A robot's removable side panel needs a firm upper edge that finds its place when the panel is dropped on. Design the strip bonded under its rim.

Set zero at the column's axis on top of the frame plate, with the panel's centre line pointing outward. The panel is ABS, and the underside of its rim is 15 mm above the plate. The rim's inner edge is an arc of radius 388 about a point 231 mm behind zero, and the rim ends 138 to each side. The inside corner of the panel starts to round at radius 410. Two round pegs stand on the plate, 7 mm in diameter and 4 high, 153 outward and 103 to each side. From 120 aside, 4 mm thick metal ears lie on the plate. The deck's sponge seal presses against the arc at 388, at 5 to 8 mm height.

It only carries the panel's weight and the push of a hand. 120 a year.

ABS is the natural choice, since solvent cement then joins strip and panel into one piece. The shape is flat with upright sides, so it is routed from plate, and no form is needed.

It fills the 15 mm under the rim, so the panel stands on the frame and doesn't hang from its lower screws. The inner face follows the 388 mm arc and gives the seal a tall, square surface. The back stops at radius 410, just before the panel's inside corner begins to round. Each end stops 0.5 mm short of the rim's end.

Two 7.6 mm holes drop over the pegs. They leave 0.3 mm of play all round, and a 0.8 mm lead-in at the bottom helps the fitter, who can't see the pegs. From 118 mm outward each end is cut away 4.5 mm high, so that it bridges the metal ears and the strip rests on the plate alone.

CAD program (CadQuery, mm):

```python
"""Side rail."""

import math
import cadquery as cq

SIDES = (1, -1)  # right, left
WALL = 3
DOME_BACK = 231  # each panel is turned about an axis this far behind the column
RIM_Z = 322
SEAM_R = 388  # inner edge of the side rims
RAIL_HALF = 137.5
RAIL_HOLE_D = 7.6
RAIL_LEAD_IN = 0.8
SIDE_PEG = (103, -153)
RAIL_STEP_X, RAIL_STEP_H = 118, 4.5  # each end of the rail bridges a metal ear on the plate
BASE_Z = 65
BASE_T = 5
PLATE_T = 4
POST_L = 112
FLOOR = BASE_Z + BASE_T
MIDDLE_Z = FLOOR + POST_L
MIDDLE_TOP = MIDDLE_Z + PLATE_T
TOP_Z = MIDDLE_TOP + POST_L
TOP_T = 6
TOP = TOP_Z + TOP_T


def about_dome(radius, angle):
    return (radius * math.sin(math.radians(angle)), DOME_BACK - radius * math.cos(math.radians(angle)))


def arc_across(radius, half):
    """An arc about the panel's axis, from x = -half to half."""
    x, y = about_dome(radius, math.degrees(math.asin(half / radius)))
    return [(-x, y), about_dome(radius, 0), (x, y)]


SIDE_SEAM = arc_across(SEAM_R, RAIL_HALF)
RAIL_H = RIM_Z - WALL - TOP
SIDE_RAIL_BACK = arc_across(410, RAIL_HALF)
seam = SIDE_SEAM
back = SIDE_RAIL_BACK
peg = SIDE_PEG

steps = (
    cq.Workplane("XY")
    .pushPoints([(s * RAIL_HALF, peg[1]) for s in SIDES])
    .rect(2 * (RAIL_HALF - RAIL_STEP_X), 100)
    .extrude(RAIL_STEP_H)
)

result = (
    cq.Workplane("XY")
    .moveTo(*seam[0])
    .threePointArc(seam[1], seam[2])
    .lineTo(*back[2])
    .threePointArc(back[1], back[0])
    .close()
    .extrude(RAIL_H)
    # the peg holes open downwards; on "YX" the local axes are (y, x)
    .copyWorkplane(cq.Workplane("YX"))
    .pushPoints([(peg[1], s * peg[0]) for s in SIDES])
    .cskHole(RAIL_HOLE_D, RAIL_HOLE_D + 2 * RAIL_LEAD_IN, 90)
    .cut(steps)
)
```
